I need a small nut that slides in a ring-shaped T-track and grips it when a screw is tightened from outside. Each product has two, so 12,000 a year.

The track runs round a plastic housing. Its slot is 5 mm wide between two lips. The housing's own lip is 1.95 mm thick; the other, 1.85 mm thick, belongs to a cap that goes on after the nuts. Their inner faces have a radius of 13.8 mm at the slot and lean in by 1 degree from there. Behind them is a space 10 mm high and 3.3 mm deep.

The screw is M2.5, tightened to 0.15 N m, which pulls the nut outward with about 300 N. Its tip ends 3.6 mm inside the outer surface of the lips. Outside, a saddle has a pocket 4.9 mm by 6.3 mm round the track, 0.4 mm deep at its middle, that holds the nut square while the screw is started. The plastic lips must not be dented, and the nut must slide freely when loose.

Flat wings would touch the curved lips only along their edges and dent them. Mine have the track's own 13.8 mm radius, so they bear across their whole width. The lips also lean in by 1 degree. Wings that ran straight out would touch them only at the tips, with 0.04 mm of air at the slot, and could dent the plastic there, so each wing's face falls by 1 degree from the stem to its tip. Such a face is easy to cast and slow to mill, and with 12,000 a year I die cast the nut in A380, then drill and tap it M2.5.

The head is 9.6 mm long, in a space of 10 mm, and 2.9 mm thick. After draft it overlaps each lip by 2.2 mm over a width of 5.8 mm, so 300 N over 25.5 mm² is 12 MPa on the plastic. With straight wings it would be far more at the tips, since 12 MPa squeezes a lip by less than 0.01 mm and couldn't close the gap.

The stem is 4.6 mm wide in the 5 mm slot and slides freely. It is 1.8 mm high, a little less than the lips are thick, but its top is flat and the lips are round, so its ends stand up to 0.2 mm out of the slot. There they lie in the saddle's pocket, whose floor is still 0.5 mm away when the nut grips the lips. The thread runs right through stem and head, 4.7 mm in all. The sides have 1.5 degrees of draft.

CAD program (build123d, mm):

```python
"""Holding block. z = 0 is the stem's outer end, not the lips' outer surface; the head lies below it, and x runs across the slot."""

from functools import cache
from math import radians, tan
from build123d import *

DRAFT, DEEP_DRAFT = 1, 1.5  # the lips' lean, and the nut's own draft
CHAMFER = 0.5
CAST_R = 0.8
LIP_R = 13.8
NUT_L, NUT_W, NUT_T, NUT_STEM_W, NUT_STEM_H = 9.6, 6, 2.9, 4.6, 1.8  # holding block


def slope(angle):
    return tan(radians(angle))


def at_height(edges, z):
    return [e for e in edges if abs(e.bounding_box().min.Z - z) < 1e-3 and abs(e.bounding_box().max.Z - z) < 1e-3]


@cache
def cored(length, width, radius, depth, angle, floor=CAST_R):
    """A block with rounded corners and draft, going down from z = 0 and narrowing; its far end is rounded unless floor is 0."""
    with BuildPart() as pocket:
        with BuildSketch():
            RectangleRounded(length, width, radius)
        extrude(amount=-depth)
        draft(pocket.faces().sort_by(Axis.Z)[1:-1], Plane.XY, -angle)
        if floor:
            fillet(at_height(pocket.edges(), -depth), floor)
    return pocket.part


def from_below(spots, z=0):
    return [Pos(x, y, z) * Rot(180, 0, 0) for x, y in spots]


def cast_holding_block():
    """A T-nut: the clamp screw draws its wings, which have the track's radius and lean, against the inside of both lips."""
    wide, narrow = [LIP_R + (NUT_STEM_W / 2 + end) * slope(DRAFT) for end in (NUT_L, -NUT_L)]  # LIP_R at the stem's side
    with BuildPart() as nut:
        with Locations(*from_below([(0, 0)], -NUT_STEM_H - NUT_T)):
            add(cored(NUT_L, NUT_W, CHAMFER, NUT_T + NUT_STEM_H, DEEP_DRAFT, 0))
        with Locations(Pos(0, 0, -NUT_STEM_H - LIP_R) * Rot(0, 90, 0)):
            Cone(wide, narrow, 2 * NUT_L, mode=Mode.INTERSECT)  # each cone leans one wing's face
            Cone(narrow, wide, 2 * NUT_L, mode=Mode.INTERSECT)
        with Locations(*from_below([(0, 0)], -NUT_STEM_H - NUT_T)):
            add(cored(NUT_STEM_W + 2 * NUT_T * slope(DEEP_DRAFT), NUT_W, CHAMFER, NUT_T + NUT_STEM_H, DEEP_DRAFT, 0))
    return nut.part


with BuildPart() as nut:
    add(cast_holding_block())
    Hole(2.5 / 2)

result = nut.part
```
